Each finger of a pot gripper has two of these blades, one above and one below its posts. The fingers slide in from one side and close under the rim of a plastic pot. 6,000 a year.

Datum: tool axis; x forward, left finger, jaws shut.
- Holder: a block from x = 90 to 114 and y = 26 to 44, with M3 threads at (94, 36) and (110, 36).
- Posts: 10 mm round with M3 threads, at (133.9, 38.3) and (183.9, 46.7). Only they may touch the pot's wall.
- Pot: centre at (166, 0), 96 mm under the rim and 105 mm over it. It is gripped with each jaw 3.5 mm out, and entered with each 16 mm out.
- Each finger closes with 60 N, shared by its two blades.
- Wet soil, and frequent wiping.
- One shape should serve both fingers, top and bottom.

The blade is a slim hook that reaches round the pot, loaded mainly in its own plane. A flat plate is stiff that way, so I use 3.04 mm stainless 304, which needs no coating for soil to wear off.

The inner edge follows a radius of 45.3 mm round the pot's centre, 0.3 mm behind the posts' circle, so the posts touch first. Because the wall leans, the upper blade clears it only barely, which is to be tried on real pots. The outer edge leaves 13.7 mm of depth beside the pot. At the front holder screw, 60 N on a mean lever of 58 mm makes 3.5 N m. Half of that on one blade gives about 20 MPa, far below yield. The tip runs on to x = 217 and narrows to a 3 mm radius, to enter between plants.

Four plain 3.4 mm holes let the blade be turned over for the other finger. It is laser-cut, tumbled and passivated.

CAD program (build123d, mm):

```python
"""Finger plate."""

import math
from build123d import *

HATCH_SHEET = 3.04
CLEARANCE = {2.5: 2.9, 3: 3.4, 4: 4.5, 5: 5.5, 6: 6.6, 12: 13.5}
BLADE_SCREWS = [(94, 36), (110, 36)]
POT_X, POT_R = 166, 45  # the circle inside the posts with the jaws shut
ROLLER_D, ROLLER_ANGLES = 10, (130, 69)
BLADE_TIP = (214, 47)


def polar(radius, angle):
    return radius * math.cos(math.radians(angle)), radius * math.sin(math.radians(angle))


def hull(plane, circles, inset=0):
    """Arcs and their tangents round circles (u, v, radius), anticlockwise; a negative radius is hollow."""
    circles = [(Vector(u, v), r - inset) for u, v, r in circles]
    normals = []
    for (a, ra), (b, rb) in zip(circles, circles[1:] + circles[:1]):
        normals.append(math.degrees(math.atan2((b - a).Y, (b - a).X) - math.acos((ra - rb) / (b - a).length)))
    edges = []
    for k, (centre, r) in enumerate(circles):
        start, end = normals[k - 1], normals[k]
        sweep = (end - start) % 360 if r > 0 else -((start - end) % 360)
        arc = [centre + Vector(polar(r, start + sweep * part)) for part in (0, 0.5, 1)]
        following, radius = circles[(k + 1) % len(circles)]
        edges += [Edge.make_three_point_arc(*arc), Edge.make_line(arc[2], following + Vector(polar(radius, end)))]
    return plane * Wire(edges)


ROLLERS = [(POT_X + x, y) for x, y in (polar(POT_R + ROLLER_D / 2, angle) for angle in ROLLER_ANGLES)]


def holes(points, diameter):
    """Round holes for a sketch."""
    return [Face(Wire.make_circle(diameter / 2, Plane((x, y, 0)))) for x, y in points]


def flat(outline, cut_outs, thickness):
    with BuildPart() as plate:
        with BuildSketch():
            add(Face(outline))
            add(cut_outs, mode=Mode.SUBTRACT)
        extrude(amount=thickness)
    return plate.part


(x, y), rear, front = BLADE_SCREWS[0], *ROLLERS
outline = hull(Plane.XY, [(x + 1, y, 6), (*rear, 4.5), (POT_X, 0, -POT_R - 0.3), (*front, 4.5), (*BLADE_TIP, 3), (POT_X, 20, 39)])

result = flat(outline, holes(BLADE_SCREWS + ROLLERS, CLEARANCE[3]), HATCH_SHEET)
```
